Design the piece that closes the near side of a toy car's drive: it carries one end of the wheel's axle and keeps the motor in place. Datum: axle axis, X forward, Z up; Y 0 at the wheel's mid-plane, gears at positive Y, in mm.
- Wheel: near face at Y −2.8, radius 13.1.
- Axle: 1.5 diameter steel, near end at Y −5.4, up to 1,950 rpm; 6.6 N here when a finger pushes the wheel with 10 N.
- Body seat: round, 4.15 wide, open above, for a 4 mm journal round the axle, from Y −4.3 outward.
- Body round the plate: floor at Z −4.3; two hold-down ribs at X −1.4 and 8, their ends at Z 10.2; a wall from X 16.85 to 18, up to Z −0.8; the circuit board from X 22.4 forward, its top at Z 0.85.
- Motor: can 10 wide with flats 8 apart, axis (20.9, 5.6), from Y 3.2 to −8.8. It must not slide out endways.
- Lid: near face Y 3.2, 0.9 thick, with 1.55 holes at (15.1, −0.2) and (30, 4.3).
- 1.4 mm tapping screws arrive through the lid at (15.1, −2.4) and (27.8, 4.3), tips at Y −0.6.
- Yearly need: 100,000.

Acetal lets the axle run straight in the cover, with no separate bush. The bore is 1.65 mm, in a boss on the wheel's side that continues outside as the 4 mm journal. About 2 mm of axle bears in it, so 6.6 N gives some 2.2 MPa, which is light.

The plate is 1 mm thick, 0.4 mm from the wheel's face; only the axle boss comes closer, to 0.15 mm, and limits the wheel's end play on this side. Four posts reach across to the lid. Two take the screws, which reach in 3.8 mm, points included, and two end in 1.5 mm pegs that locate the lid.

A window that follows the can's outline holds the motor sideways. It is open below, where the plate ends 1.1 mm above the can's lower flat, so the upper flat alone stops the motor turning. A hook beside the can laps about 1 mm over its rear end, so no clip or glue is needed. The mould's core reaches through the window to form the hook, which saves a slide; the hook's sides lean 4 degrees for that.

The model, in CadQuery:

```python
"""Gearbox cover. The axle's axis lies at X 15.4, Z -4.3 here, not at the origin; Y is as in the brief."""

import math
import cadquery as cq

WALL = 1.2
DRAFT = 0.6
SLIP = 0.05  # a gearbox hole is this much over the peg or shaft that it locates
RUN = 0.15  # a running bore is this much over its pin
END_PLAY = 0.15  # beside a wheel or gear
LEAD_IN = 0.3
BELLY = -9.8
FLOOR = BELLY + WALL
AXLE = (15.4, -4.3)
HUB_HALF = 2.8
HUB_BOSS_D = 3.6
AXLE_D = 1.5
MODULE = 0.4
PINION_TEETH, FIRST_TEETH, SECOND_TEETH, WHEEL_TEETH = 9, (22, 12), (26, 10), 30
SECOND_Z, FIRST_Z, MOTOR_Z = -1.6, 0.9, 1.3
SECOND = (AXLE[0] + math.sqrt((MODULE * (WHEEL_TEETH + SECOND_TEETH[1]) / 2) ** 2 - (SECOND_Z - AXLE[1]) ** 2), SECOND_Z)
FIRST = (SECOND[0] + math.sqrt((MODULE * (SECOND_TEETH[0] + FIRST_TEETH[1]) / 2) ** 2 - (FIRST_Z - SECOND_Z) ** 2), FIRST_Z)
MOTOR_AXIS = (FIRST[0] + math.sqrt((MODULE * (FIRST_TEETH[0] + PINION_TEETH) / 2) ** 2 - (MOTOR_Z - FIRST_Z) ** 2), MOTOR_Z)
MOTOR_LENGTH, MOTOR_D, MOTOR_FLATS = 12, 10, 8
PLATE, CASE_WALL, COVER_Y, LID_Y = 1, 0.9, -3.2, 3.2  # the faces of cover and lid that look at the wheel
CASE_Y = LID_Y + CASE_WALL
GEARBOX_X, GEARBOX_STEP_X, GEARBOX_BOTTOM = (9.6, 46.9), 32.1, FLOOR + 0.2
BLOCK_TOP, MOTOR_BAY_TOP, MOTOR_BAY_BOTTOM = 5.8, 6.8, -1.6
POST_SCREWS = [(30.5, -6.7), (43.2, 0)]
POST_D = 3.1
GEARBOX_PEGS, PEG_D, PEG_POST_D = [(30.5, -4.5), (45.4, 0)], 1.5, 2.4
GEARBOX_SCREW = (1.4, 6, (2.7, 1.15))
GEARBOX_PILOT_D = 1.15
CASE_EAR = 1.3
TRUNNION_D, TRUNNION_HIGH = 4, 1.4
HOOK_THICK, HOOK_HIGH, HOOK_DRAFT = 1.35, 4.6, 4  # the mould's halves shut on each other along its sides
BAY_WALL_HIGH = 3.5


def lean(run, angle):
    """How far a drafted face leans over that run."""
    return abs(run) * math.tan(math.radians(angle))


def on_shaft(centre, y):
    return centre[0], y, centre[1]


def post(centre, root, tip, d, draft=DRAFT):
    """A round post of diameter d at its root, from Y root to Y tip."""
    plane = cq.Plane(on_shaft(centre, root), (1, 0, 0), (0, tip - root, 0))
    return cq.Workplane(plane).circle(d / 2).extrude(abs(tip - root), taper=draft)


def pin_hole(centre, mouth, floor, d, draft=0):
    """A bore toward -Y with a lead-in at its mouth."""
    deep = mouth - floor
    section = [(0, 0), (d / 2 + 0.6 * LEAD_IN, 0), (d / 2, LEAD_IN), (d / 2 - lean(deep, draft), deep), (0, deep)]
    plane = cq.Plane(on_shaft(centre, mouth), (1, 0, 0), (0, 0, -1))  # its local Y runs into the hole
    return cq.Workplane(plane).polyline(section).close().revolve(360, (0, 0), (0, 1))


def motor_can(play=0, draft=0):
    """The can in its seat, with its front face at LID_Y. With draft it widens toward the front."""
    grow = play + lean(MOTOR_LENGTH, draft)
    half_flats = MOTOR_FLATS / 2 + grow
    radius = MOTOR_D / 2 + grow
    half_wide = math.sqrt(radius**2 - half_flats**2)
    return (
        cq.Workplane("XZ", origin=on_shaft(MOTOR_AXIS, LID_Y))
        .moveTo(-half_wide, -half_flats)
        .lineTo(half_wide, -half_flats)
        .threePointArc((radius, 0), (half_wide, half_flats))
        .lineTo(-half_wide, half_flats)
        .threePointArc((-radius, 0), (-half_wide, -half_flats))
        .close()
        .extrude(MOTOR_LENGTH + play, taper=draft)
    )


def gearbox_side(y):
    """The plate of lid or cover: a block beside the wheel, and a band round the motor."""
    rear, front = GEARBOX_X
    motor_x = MOTOR_AXIS[0] - MOTOR_D / 2, MOTOR_AXIS[0] + MOTOR_D / 2
    knee_x, knee_z = GEARBOX_STEP_X + WALL, FLOOR + BAY_WALL_HIGH + LEAD_IN
    corners = [(rear, GEARBOX_BOTTOM, 1), (GEARBOX_STEP_X, GEARBOX_BOTTOM, 1), (GEARBOX_STEP_X, knee_z), (knee_x, knee_z + WALL), (knee_x, MOTOR_BAY_BOTTOM),
               (front, MOTOR_BAY_BOTTOM, 1), (front, -MOTOR_BAY_BOTTOM, 1), (motor_x[1] + 2, -MOTOR_BAY_BOTTOM, 1), (motor_x[1] - 1, MOTOR_BAY_TOP, 1),
               (motor_x[0], MOTOR_BAY_TOP), (motor_x[0] - 1, BLOCK_TOP), (rear, BLOCK_TOP, 1)]
    rounded = [corner[:2] for corner in corners if len(corner) == 3]
    return (
        cq.Workplane("XZ", origin=(0, y, 0))
        .polyline([corner[:2] for corner in corners])
        .close()
        .extrude(PLATE)
        .edges("|Y")
        .filter(lambda e: any(math.dist((e.Center().x, e.Center().z), corner) < 0.01 for corner in rounded))
        .fillet(1)
    )


def motor_hook(wide):
    """It stands on the cover beside the can, and reaches past the end cap."""
    root, tip = COVER_Y - PLATE, LID_Y - MOTOR_LENGTH - SLIP - CASE_WALL
    return (
        cq.Workplane("XZ", origin=(MOTOR_AXIS[0] - MOTOR_D / 2, root, MOTOR_Z))
        .rect(wide, HOOK_HIGH)
        .extrude(root - tip, taper=HOOK_DRAFT)
    )


def make_gearbox_cover():
    """The near half: a plate beside the wheel, a window for the motor, open below, and a hook behind its end cap."""
    outer = COVER_Y - PLATE
    pilot_floor = CASE_Y + CASE_EAR - GEARBOX_SCREW[1] - 0.6
    cover = (
        gearbox_side(COVER_Y)
        .union(motor_hook(2 * HOOK_THICK))
        .cut(motor_can(SLIP, DRAFT))
        .union(post(AXLE, COVER_Y, -HUB_HALF - END_PLAY, HUB_BOSS_D))
        .union(post(AXLE, outer, outer - TRUNNION_HIGH, TRUNNION_D, 0))
        .cut(pin_hole(AXLE, -HUB_HALF - END_PLAY, outer - TRUNNION_HIGH, AXLE_D + RUN))
    )
    for screw, peg in zip(POST_SCREWS, GEARBOX_PEGS):
        cover = (
            cover.union(post(screw, COVER_Y, LID_Y, POST_D))
            .union(post(peg, COVER_Y, LID_Y, PEG_POST_D))
            .union(post(peg, LID_Y, CASE_Y - 0.1, PEG_D, 0))
            .cut(pin_hole(screw, LID_Y, pilot_floor, GEARBOX_PILOT_D, DRAFT))
        )
    return cover


result = make_gearbox_cover()
```
